For a patient trolley we need 400 shafts a year that carry a drive's turn from one end of the deck to the other, so that both ends of a sliding board move together. The drive plates' inner faces are 1,832 mm apart. From each, a stub shaft reaches inward; between 41 and 74 mm from the plate it is a plain 14.8 mm spigot. A slot 5 mm wide and 8 mm long crosses it, centred 58 mm from the plate. If one end jams, the shaft carries 42 N·m at about 15 turns a minute. The chains leave sprockets of 19.9 mm radius, and the two ends may differ by 2 mm at most.

Stiffness decides, as the ends may differ by only 2 mm. A tube slipped over the spigots puts its metal at the largest radius and needs no couplings. With 15 mm inside and 20 outside, it twists by 4.8 degrees over the 1,716 mm between its pins at 42 N·m, which is 1.7 mm at the sprockets. The 15 mm stubs twist too, over some 130 mm in all from the driving gear to the far sprocket, and add about 0.3 mm. So the ends differ by just under 2 mm, and 0.02 mm of play at the shaft's surface uses up what is left. Pins and keys together have more than that, so the tube as drawn misses the limit. The shear stress is only 39 MPa, so mild steel S235 is enough.

The wall must become thicker between the spigots: a tube of 20 x 4 mm, with its 12 mm bore opened to 15 mm for 35 mm at each end. It twists by 1.3 mm at the sprockets, or 1.6 mm with the stubs, which leaves 0.4 mm for play. Outside, and at spigots and pins, nothing changes.

The tube is sawn to 1,748 mm and ends 42 mm from each plate, so it covers almost the whole spigot. A 5 mm hole through both walls, 858 mm each way from the middle, takes a cross pin. The pin presses on the 2.5 mm walls with about 190 MPa in the worst case.

The pins can move along the stubs' slots, so the tube's length and the distance between the plates needn't match exactly. Paint keeps off rust at these low speeds. Both ends are plugged for painting, as the bore has only 0.2 mm of play on the spigots.

The part in CadQuery (millimetres):

```python
"""Coupling tube. Its axis is Z, and its origin lies midway between the drive plates."""

import cadquery as cq

BOTH = (-1, 1)
HOUSING_IN = 916
SHAFT_D = 15
STUB_PIN = -58
COUPLING_END = -42
COUPLING_D = 20

tube = (
    cq.Workplane("XY")
    .circle(COUPLING_D / 2)
    .circle(SHAFT_D / 2)
    .extrude(HOUSING_IN + COUPLING_END, both=True)
)
pin_holes = (
    cq.Workplane("YZ")
    .pushPoints([(0, s * (HOUSING_IN + STUB_PIN)) for s in BOTH])
    .circle(5 / 2)
    .extrude(COUPLING_D, both=True)
)

result = tube.cut(pin_holes)
```
